- Four a year are needed.
- The part holds one finger's servo upright on a robot hand's palm, and passes the finger's load into the palm.
- Datum: middle of its underside; x across the palm, y out of it.
- Palm: two pegs, 5 mm across and 3 mm high, at y ±12; cable ties 2.5 mm wide at front and back, through slots at (0, ±30.15). The palm is 66 mm deep.
- The next module stands at 9° on one side, 34.5 mm away at the foot. On the other side a flat face lies 17 mm from the datum. Ties join both at z 9.5 and 24, through slots at y ±30.15.
- Servo: case 19.7 × 40.7 mm, 54 mm long over its tabs, underside z 6, tabs' underside z 33, holes at (±5, ±24.25). It goes in from the side. Its lead leaves at the back near z 10, and other leads cross below the tabs.
- A housing 22 mm wide and 54 mm long sits on the tabs. It is screwed from below through them, with 2.9 × 16 mm tapping screws.
- Worst load: 17 N at a fingertip 170 mm up. Indoors.

The fingertip load tilts the cradle with 17 × 0.17 = 2.9 N m. Its ties stand 63 mm from the opposite edge, so the one at the loaded end pulls with 46 N. That suits small cable ties, and a digit can then be cut loose and changed.

It is a PLA print with its 4 mm floor on the bed. Front and back are 2.3 mm walls between ribs 4.5 mm wide, and the ties to the neighbours pass through slots in these ribs. Both sides are open, so the servo slides in and leads run on to the next module.

Two shelves carry the tabs at z 33. Their undersides slope at about 45° and print without support. The screws enter from below through 5.8 mm wells and bear on 4 mm of shelf. One peg hole is round and the other is drawn out, so the spacing of the pegs cannot jam.

The model, in build123d:

```python
"""Finger cradle."""

from build123d import *

PLAY = 0.3  # a side, between the servo's case and the shelves
PUSH = 0.15  # a side, between prints that are pushed together
LAYER = 0.2  # seats lie a whole number of layers over the bed
ST29_CLEAR = 3.2
ST22_CLEAR = 2.6
TIE_SLOT = 1.3
TIE_SLOT_W = 4.0
SERVO_L = 40.7
TAB_Z = 27.0
TAB_HOLES = [(x, y) for y in (-24.25, 24.25) for x in (-5, 5)]  # about the middle of the case
PALM_D = 66.0
PEG_D = 5.0
PEG_Y = 12.0
CRADLE_W, CRADLE_H, CRADLE_FLOOR, CRADLE_RIB, CRADLE_SHOULDER = 34.0, 42.4, 4.0, 4.5, 35.0
WALL_IN, WALL_OUT, NECK_W, TIE_ZS, LOCK_Z, LOCK_BOSS = 27.2, 29.5, 22.0, (9.5, 24.0), 39.3, 0.8
SERVO_Z, SHELF_SEAT = 6.0, 29.0
UP = (Align.CENTER, Align.CENTER, Align.MIN)
Y = Vector(0, 1, 0)
Z = Vector(0, 0, 1)


def facing(at, out, x=None):
    """A place whose z points along `out`."""
    return Plane(origin=at, z_dir=out, x_dir=x).location


def outline(points):
    return upward_face(Wire.make_polygon([(x, y, 0) for x, y in points]))


def upward_face(wire):
    face = Face(wire)
    return face if face.normal_at().Z > 0 else -face


def slab(sketch, z0, z1, plane=Plane.XY, mode=Mode.ADD):
    """Extrudes a sketch between two heights over a plane."""
    extrude(plane.offset(z0) * sketch, z1 - z0, dir=plane.z_dir, mode=mode)


def block(xs, ys, zs, mode=Mode.ADD):
    with Locations((sum(xs) / 2, sum(ys) / 2, sum(zs) / 2)):
        Box(*(abs(b - a) for a, b in (xs, ys, zs)), mode=mode)


def boss(at, along, d, height, mode=Mode.ADD):
    with Locations(facing(at, along)):
        Cylinder(d / 2, height, align=UP, mode=mode)


def hole(at, along, d, depth):
    boss(at, along, d, depth, Mode.SUBTRACT)


def bridges(place, d, span):
    """A slot along x, then a square, each a layer deep: a seat that faces the bed then prints round its hole without support."""
    with Locations(place):
        Box(span, d, LAYER, align=UP, mode=Mode.SUBTRACT)
        Box(d, d, 2 * LAYER, align=UP, mode=Mode.SUBTRACT)


def peg_holes(a, b, along, d, depth):
    """For a pair of pegs or dowels: a round hole, and one that is drawn out toward it."""
    span, d = Vector(b) - Vector(a), d + 2 * PUSH
    hole(a, along, d, depth)
    with BuildSketch() as far:
        SlotOverall(d + 0.8, d)
    slab(far.sketch, 0, depth, Plane(origin=b, x_dir=span, z_dir=along), Mode.SUBTRACT)


def tie_slot(place, size):
    """A slot just outside each cradle wall; size: along x and along z of the place."""
    for s in (-1, 1):
        with Locations(place * Pos(0, s * (WALL_OUT + TIE_SLOT / 2), 0)):
            Box(size[0], TIE_SLOT, size[1], mode=Mode.SUBTRACT)


locked = False

w, rib = CRADLE_W / 2, CRADLE_W / 2 - CRADLE_RIB
half = [(w, 0), (w, CRADLE_SHOULDER), (rib, CRADLE_SHOULDER + 3), (NECK_W / 2, CRADLE_H)]
shelf = SERVO_Z + TAB_Z
with BuildPart() as p:
    slab(outline(half + [(-x, z) for x, z in reversed(half)]), -PALM_D / 2, PALM_D / 2, Plane.XZ)
    block((-w, w), (-WALL_IN, WALL_IN), (CRADLE_FLOOR, CRADLE_H), Mode.SUBTRACT)
    for s in (-1, 1):
        block((-rib, rib), (s * WALL_OUT, s * PALM_D), (CRADLE_FLOOR, CRADLE_H), Mode.SUBTRACT)
        for z in TIE_ZS:  # the two grooves across each wall
            slab(outline([(s * WALL_OUT, z - 0.7), (s * (WALL_OUT - 0.6), z), (s * WALL_OUT, z + 0.7)]), -rib, rib, Plane.YZ,
                 Mode.SUBTRACT)
        edge = s * (SERVO_L / 2 + PLAY)
        slab(outline([(s * WALL_IN, shelf - 15), (edge, shelf - 8), (edge, shelf), (s * WALL_IN, shelf)]), -NECK_W / 2,
             NECK_W / 2, Plane.YZ)
    for x, y in TAB_HOLES:
        hole((x, y, 0), Z, 5.8, SHELF_SEAT)
        block((x - 2.9, x + 2.9), (y, y * 0.8), (CRADLE_FLOOR, SHELF_SEAT), Mode.SUBTRACT)
        hole((x, y, SHELF_SEAT), Z, ST29_CLEAR, shelf)
        bridges(Pos(x, y, SHELF_SEAT), ST29_CLEAR, 5.8)
    peg_holes((0, -PEG_Y, 0), (0, PEG_Y, 0), Z, PEG_D, CRADLE_FLOOR)
    tie_slot(Pos(0, 0, 0), (TIE_SLOT_W, 2 * CRADLE_FLOOR))
    for x in (-w + CRADLE_RIB / 2, w - CRADLE_RIB / 2):
        for z in TIE_ZS:
            tie_slot(Pos(x, 0, z), (CRADLE_RIB, TIE_SLOT_W))
    if locked:
        with Locations(facing((0, -WALL_OUT, LOCK_Z), -Y)):
            Cone(2.1 + LOCK_BOSS, 2.1, LOCK_BOSS, align=UP)
        hole((0, -WALL_IN, LOCK_Z), -Y, ST22_CLEAR, 4)

result = p.part
```
